Each motor of a 5-inch quadcopter stands on an arm of its own, and 1,200 arms are needed a year. Measured from the motor's axis, the motor has four feet with M3 threads 3.5 mm deep on a 16 mm circle; its shaft screw (head 4.7 mm) reaches 1.2 mm below the feet and its winding starts 4.8 mm above their undersides, while the M3 x 8 motor screws, with 6.9 mm flanges, also hold a plastic guard whose 1.5 mm web has a 5.6 mm hole round each screw. Two flat plates clamp the inner end from about 70 mm inward, with one M3 screw passing through at 76.5 mm and another at 93.5 mm that stands 3 mm above the lower plate; a hard landing pushes the motor up with 100 N, and the arm must spring back.

The landing load asks for a light section with a high yield point, so the arm is routed from 4 mm 7075-T6. With that thickness an M3 x 8 screw fills the 3.5 mm foot and ends 0.8 mm short of the winding.

The arm is 13 mm wide. A channel 2.8 mm deep runs underneath and narrows from 10 to 6.8 mm toward the root, because the bending moment grows that way. At its inner end 100 N gives 100 x 58 / 19.6 = 296 MPa, against a yield near 480 MPa.

The head has four lobes round the motor's feet. Its underside is recessed 1.5 mm for the guard's web, except for four 5.2 mm bosses. The screw flanges bear on these, so the plastic is trapped but not in the motor's clamp. A 7 mm hole clears the shaft screw. The innermost hole is tapped M3, so that screw needs no nut.

The part in build123d (millimetres):

```python
"""Arm. The motor's axis is the z axis and the root points to -x. The underside is z = 0; the motor's feet stand on the top face, z = 4."""

import math
from build123d import *

M3 = 3
M3_CLEAR = 3.2
ARM_T = 4
ARM_REACH, ARM_W = 76.5, 13  # motor's axis to the outer of the arm's two screws; width
ROOT_PITCH = 17  # between an arm's two screws
LOBE_AT, LOBE_R, LOBE_BLEND, NECK_BLEND, SHAFT_RELIEF = 9, 7.3, 2.9, 8, 7  # the arm's four-lobed head
CHANNEL, CHANNEL_DEPTH = [(-20.5, 0, 5), (-58, 0, 3.4)], 2.8  # along the arm; it narrows as the bending moment grows
RECESS_DEPTH, RECESS_W, RECESS_CROSS, LIMITER_D = 1.5, 6, 20, 5.2  # round four bosses under the arm's head, on which the motor screws bear
MOTOR_PCD = 16  # four M3, the standard 16 x 16 cross


def polar(radius, angle, about=(0, 0)):
    return about[0] + radius * math.cos(math.radians(angle)), about[1] + radius * math.sin(math.radians(angle))


def belt(wheels):
    """Straights and arcs round a row of wheels (x, y, r), anticlockwise; a negative r is a hollow corner."""
    runs = []
    for (x0, y0, r0), (x1, y1, r1) in zip(wheels, wheels[1:] + wheels[:1]):
        way = math.degrees(math.atan2(y1 - y0, x1 - x0) - math.asin((r1 - r0) / math.hypot(x1 - x0, y1 - y0)))
        runs.append((polar(r0, way - 90, (x0, y0)), polar(r1, way - 90, (x1, y1)), way))
    edges = []
    for (start, end, way), after in zip(runs, runs[1:] + runs[:1]):
        edges.append(Edge.make_line(start, end))
        if math.dist(end, after[0]) > 1e-6:
            edges.append(Edge.make_tangent_arc(end, polar(1, way), after[0]))
    return Wire(edges)


MOTOR_HOLES = [polar(MOTOR_PCD / 2, 45 + 90 * k) for k in range(4)]
ARM_ROOT = (-ARM_REACH - ROOT_PITCH, 0)
LOBES = [polar(LOBE_AT, 45 + 90 * k) for k in range(4)]


def arm_head():
    """The wheels of the four lobes round a motor, and of the hollows between them."""
    lobe = LOBES[0][0]
    hollow = lobe + math.sqrt((LOBE_R + LOBE_BLEND) ** 2 - lobe ** 2) + 0.1
    return [wheel for k in (2, 3, 0, 1) for wheel in ((*LOBES[k], LOBE_R), (*polar(hollow, 90 + 90 * k), -LOBE_BLEND))]


def arm_plan():
    """The wheels of the whole arm: root, neck and head."""
    lobe, neck_y = LOBES[0][0], ARM_W / 2 + NECK_BLEND
    neck_x = -lobe - math.sqrt((LOBE_R + NECK_BLEND) ** 2 - (neck_y - lobe) ** 2) - 0.3
    return [(*ARM_ROOT, ARM_W / 2), (neck_x, -neck_y, -NECK_BLEND), *arm_head()[:-1], (neck_x, neck_y, -NECK_BLEND)]


with BuildPart() as arm:
    with BuildSketch():
        add(Face(belt(arm_plan())))
        with Locations(*MOTOR_HOLES, (-ARM_REACH, 0)):
            Circle(M3_CLEAR / 2, mode=Mode.SUBTRACT)
        Circle(SHAFT_RELIEF / 2, mode=Mode.SUBTRACT)  # room for the shaft screw
        with Locations(ARM_ROOT):  # tapped for the root screw
            Circle(M3 / 2, mode=Mode.SUBTRACT)
    extrude(amount=ARM_T)
    with BuildSketch():
        add(Face(belt(CHANNEL)))
    extrude(amount=CHANNEL_DEPTH, mode=Mode.SUBTRACT)
    with BuildSketch():
        for turn in (0, 90):
            SlotCenterToCenter(RECESS_CROSS, RECESS_W, rotation=turn)
        with Locations(*MOTOR_HOLES):
            Circle(LIMITER_D / 2 + RECESS_W)
            Circle(LIMITER_D / 2, mode=Mode.SUBTRACT)
    extrude(amount=RECESS_DEPTH, mode=Mode.SUBTRACT)

result = arm.part
```
